This frame carries every other part of a 180 g toy that hangs from a cord indoors. We need 30 a year. Datum: middle of the motor shaft; x left, y rear, z up.

- Gearbox: 18.8 wide, 22.4 deep, z −25.7 to 11.2 (end tab 16.2), with 1 mm tape behind. Its round-backed neck (radius 11.2) reaches z −38, and the 20 mm motor can z −51.6. Ties 2.5 and 3.6 mm wide hold it at z −20.6 and −27.8.
- Cranks: radius 6.6 from x ±10, 16.1 from x ±14.8.
- Rockers: 6.3 mm eyes on the axis y 18, z 18.5, between x ±20.4 and ±24. Retaining rings, 3.8 thick, fit 5.25 mm ends.
- Battery holder: 33 × 19 × 69, upright behind, lifted out upward; two 1.2 mm leads run to the can's foot.
- Decoration pegs, 6.09 × 11: two from the front at x ±4.5, z 24.1; one from each side at y −1, z −63.6. Add a spare front place.

Everything hangs from one piece, so I print it in PLA, upright on its base. A C-shaped frame 24.4 mm wide leaves 2.6 mm beside each crank.

The top axle is part of the print. It lies along the layers, with a 0.5 mm flat underneath so that support marks stay out of the fits. Its 11.55 mm sleeve ends at x ±20.3 and gives each rocker a shoulder with 0.1 mm of play.

The gearbox sits between two 2.6 mm rails, notched for the narrow tie. The neck bears in a saddle of its own radius, so the wide tie does not peel the tape. Both ties pass through one slot behind the spine.

The backpack's pocket is 34.6 × 20 mm. A bay in its front wall stores slack lead, and a window lets the leads out above the ties.

The sockets print on their sides, so a drill brings them to 6.3 mm. The side socket runs right through the base and serves both sides. The spare front socket runs into it. With the base's front flush with the beam's, the side pegs would stop an 11 mm front peg at 8.2 mm, and it would stand 2.8 mm proud. So the base reaches 3.5 mm further forward, to y −15.7, and takes a full peg with 0.7 mm to spare.

CAD program (build123d, mm):

```python
"""Body. Top beam, spine and base, with the backpack and the top axle. Origin: the gearmotor's shaft."""

from build123d import *

AXLE_Y, AXLE_Z = 18, 18.5
PIN_D = 5.25                # the pins' ends, which take the locks
RUN_BORE, RUN_PLAY = 6.3, 0.2
JOURNAL_D = RUN_BORE - RUN_PLAY                                        # inside the eye; its step stops the lock
END_PLAY = 0.1              # at each face of an eye: a rocker can cock by 1 degree
BEVEL = 0.5
LEAD_IN = 0.3
DRILL_POINT = 0.3           # of a 118 degree drill's diameter
LAYER = 0.2
SCAR_FLAT = 0.5             # under a pin that is printed lying, so that the mark of its support stays out of the fit
SLEEVE_X = 20.3
ROCKER_T = 3.6
AXLE_END_X = 33.6
ROCKER_X = SLEEVE_X + END_PLAY
AXLE_LOCK_X = ROCKER_X + ROCKER_T + END_PLAY
SLEEVE_D = 11.55
BODY_W = 24.4
FRONT_Y = -12.2
BASE_FRONT_Y = -15.7        # further forward, so that a full peg in the spare socket ends short of the side pegs
SPINE_FRONT, SPINE_BACK = 9.2, 20.6
TOP_Z, BEAM_Z = 29.3, 18.9
BEAM_BACK = 12.5
LEDGE_Z, BOTTOM_Z = -58.6, -68.6
TIE_SLOT_Y, TIE_SLOT_TOP, TIE_SLOT_BOTTOM = 16.3, -18.9, -27.6
RELIEF_BOTTOM = -8
TIE_NOTCH_Y, TIE_NOTCH_H = 10.6, 3                                     # under the narrow tie
PACK_W, PACK_BACK = 38.2, 47.6
PACK_TOP, PACK_FLAT, PACK_LOW = 10.9, 3.5, -0.2
POCKET_W, POCKET_D, POCKET_WALL, POCKET_FLOOR = 34.6, 20, 3.5, -63
LEAD_BAY_X, LEAD_BAY_D, LEAD_BAY_FLOOR = (2.5, 16), 2.3, -47
LEAD_WINDOW_W, LEAD_WINDOW_H, LEAD_WINDOW_Z = 3.2, 5, -17.6
SEAT_PLAY, FLANK_PLAY = 0.5, 0.2
SOCKET_D = 6.3
SOCKET_DEPTH = 11.5
SPARE_DEPTH = 12.5
TOP_SOCKET_X = (-4.5, 4.5)
TOP_SOCKET_Z = (TOP_Z + BEAM_Z) / 2
BASE_SOCKET_Z = (LEDGE_Z + BOTTOM_Z) / 2
GUN_Y = -1
TOP_SOCKETS = [Plane((x, FRONT_Y, TOP_SOCKET_Z), z_dir=(0, 1, 0)) for x in TOP_SOCKET_X]      # z leads in
SPARE_SOCKET = Plane((0, BASE_FRONT_Y, BASE_SOCKET_Z), z_dir=(0, 1, 0))
GUN_SOCKET = Plane((-BODY_W / 2, GUN_Y, BASE_SOCKET_Z), z_dir=(1, 0, 0))
BOX_W = 18.8
BOX_D = 22.4
BOX_TOP = 11.2
BOX_BOTTOM = -25.7
NECK_BOTTOM = -38
CAN_D = 20
CAP_BOTTOM = -51.6
MOUNT_Z = -20.6
TAPE_T = 1
SEAT_Y = BOX_D / 2 + TAPE_T
HOLDER_Y = SPINE_BACK + POCKET_WALL + POCKET_D / 2
LOW = (Align.CENTER, Align.CENTER, Align.MIN)


def turned(profile):
    """A solid of revolution about z through (radius, z) corners."""
    with BuildPart() as part:
        with BuildSketch(Plane.XZ):
            Polygon(*profile, align=None)
        revolve(axis=Axis.Z)
    return part.part


def scar_flat(d, start, end):
    """What a lying pin along z loses on its underside, which is +x."""
    return Solid.make_box(d, 2 * d, end - start, Plane((d / 2 - SCAR_FLAT, -d, start)))


def pin(length, journal, lying=False):
    """A pivot pin: the journal in its link's eye, a shoulder that sets the end play, and the bevelled end for the lock.
    Printed lying, it has a flat below, and its journal leaves room for the layers' steps."""
    r, d = PIN_D / 2, JOURNAL_D - LAYER / 2 if lying else JOURNAL_D
    with BuildPart() as pivot:
        add(turned([(0, 0), (d / 2, 0), (d / 2, journal), (r, journal), (r, length - BEVEL), (r - BEVEL, length), (0, length)]))
        if lying:
            add([scar_flat(d, 0, journal), scar_flat(PIN_D, journal, length)], mode=Mode.SUBTRACT)
    return pivot.part


def bore(d, length, through=True):
    """A hole with a lead-in at each mouth; a blind one ends in a drill's point."""
    r = d / 2
    end = [(r, length - LEAD_IN), (r + LEAD_IN, length), (0, length)] if through else [(r, length), (0, length + DRILL_POINT * d)]
    return turned([(0, 0), (r + LEAD_IN, 0), (r, LEAD_IN), *end])


with BuildPart() as body:
    with BuildSketch(Plane.YZ):
        Polygon((BASE_FRONT_Y, BOTTOM_Z), (SPINE_BACK, BOTTOM_Z), (SPINE_BACK, BEAM_Z + 2), (BEAM_BACK, TOP_Z),
                (FRONT_Y, TOP_Z), (FRONT_Y, BEAM_Z), (SPINE_FRONT, BEAM_Z), (SPINE_FRONT, LEDGE_Z),
                (BASE_FRONT_Y, LEDGE_Z), align=None)
    extrude(amount=BODY_W / 2, both=True)

    # Backpack, with the holder's pocket
    with BuildSketch(Plane.YZ):
        Polygon((SPINE_BACK, BOTTOM_Z), (PACK_BACK, BOTTOM_Z), (PACK_BACK, PACK_LOW),
                (SPINE_BACK + PACK_FLAT, PACK_TOP), (SPINE_BACK, PACK_TOP), align=None)
    extrude(amount=PACK_W / 2, both=True)
    with Locations((0, HOLDER_Y, POCKET_FLOOR)):
        Box(POCKET_W, POCKET_D, PACK_TOP - POCKET_FLOOR, align=LOW, mode=Mode.SUBTRACT)

    # Bay for the leads' slack in front of the pocket, and their window to the spine's left side, just above the ties
    with Locations((LEAD_BAY_X[0], SPINE_BACK + POCKET_WALL - LEAD_BAY_D, LEAD_BAY_FLOOR)):
        Box(LEAD_BAY_X[1] - LEAD_BAY_X[0], LEAD_BAY_D, PACK_TOP - LEAD_BAY_FLOOR, align=Align.MIN, mode=Mode.SUBTRACT)
    with Locations((BODY_W / 2, SPINE_BACK, LEAD_WINDOW_Z)):
        Box(LEAD_WINDOW_W, POCKET_WALL, LEAD_WINDOW_H, align=Align.MIN, mode=Mode.SUBTRACT)

    # Top axle in its sleeve
    with BuildSketch(Plane.YZ):
        with Locations((AXLE_Y, AXLE_Z)):
            Circle(SLEEVE_D / 2)
    extrude(amount=SLEEVE_X, both=True)
    with Locations(*[Plane((s * SLEEVE_X, AXLE_Y, AXLE_Z), x_dir=(0, 0, -1), z_dir=(s, 0, 0)) for s in (-1, 1)]):
        add(pin(AXLE_END_X - SLEEVE_X, AXLE_LOCK_X - SLEEVE_X, lying=True))

    # Seat for the TT gearmotor: the gearbox lies on the tape between two rails, and its neck in a saddle
    # that takes the wide tie's pull; the can stands free
    seat_top, seat_bottom = BOX_TOP + SEAT_PLAY, BOX_BOTTOM - SEAT_PLAY
    with Locations((0, 0, seat_bottom)):
        Box(BOX_W + 2 * FLANK_PLAY, 2 * SEAT_Y, seat_top - seat_bottom, align=LOW, mode=Mode.SUBTRACT)
    with Locations((0, 0, RELIEF_BOTTOM)):
        Box(BODY_W, 2 * SEAT_Y, seat_top - RELIEF_BOTTOM, align=LOW, mode=Mode.SUBTRACT)
    for r, bottom in ((BOX_D / 2, NECK_BOTTOM), (CAN_D / 2 + SEAT_PLAY, CAP_BOTTOM)):
        with Locations((0, 0, bottom - SEAT_PLAY)):
            Cylinder(r, BOX_BOTTOM - bottom, align=LOW, mode=Mode.SUBTRACT)

    # Slot for both cable ties. The rails are notched, so that the narrow one pulls the gearbox onto the tape
    with Locations((0, TIE_SLOT_Y, TIE_SLOT_BOTTOM)):
        Box(BODY_W, SPINE_BACK - TIE_SLOT_Y, TIE_SLOT_TOP - TIE_SLOT_BOTTOM,
            align=(Align.CENTER, Align.MIN, Align.MIN), mode=Mode.SUBTRACT)
    with Locations((0, 0, MOUNT_Z)):
        Box(BODY_W, 2 * TIE_NOTCH_Y, TIE_NOTCH_H, mode=Mode.SUBTRACT)

    # Accessory sockets: two in the top beam, one through the base, and a spare one that runs into it from the front
    with Locations(*TOP_SOCKETS):
        add(bore(SOCKET_D, SOCKET_DEPTH, through=False), mode=Mode.SUBTRACT)
    with Locations(GUN_SOCKET):
        add(bore(SOCKET_D, BODY_W), mode=Mode.SUBTRACT)
    with Locations(SPARE_SOCKET):
        add(bore(SOCKET_D, SPARE_DEPTH, through=False), mode=Mode.SUBTRACT)

result = body.part
```
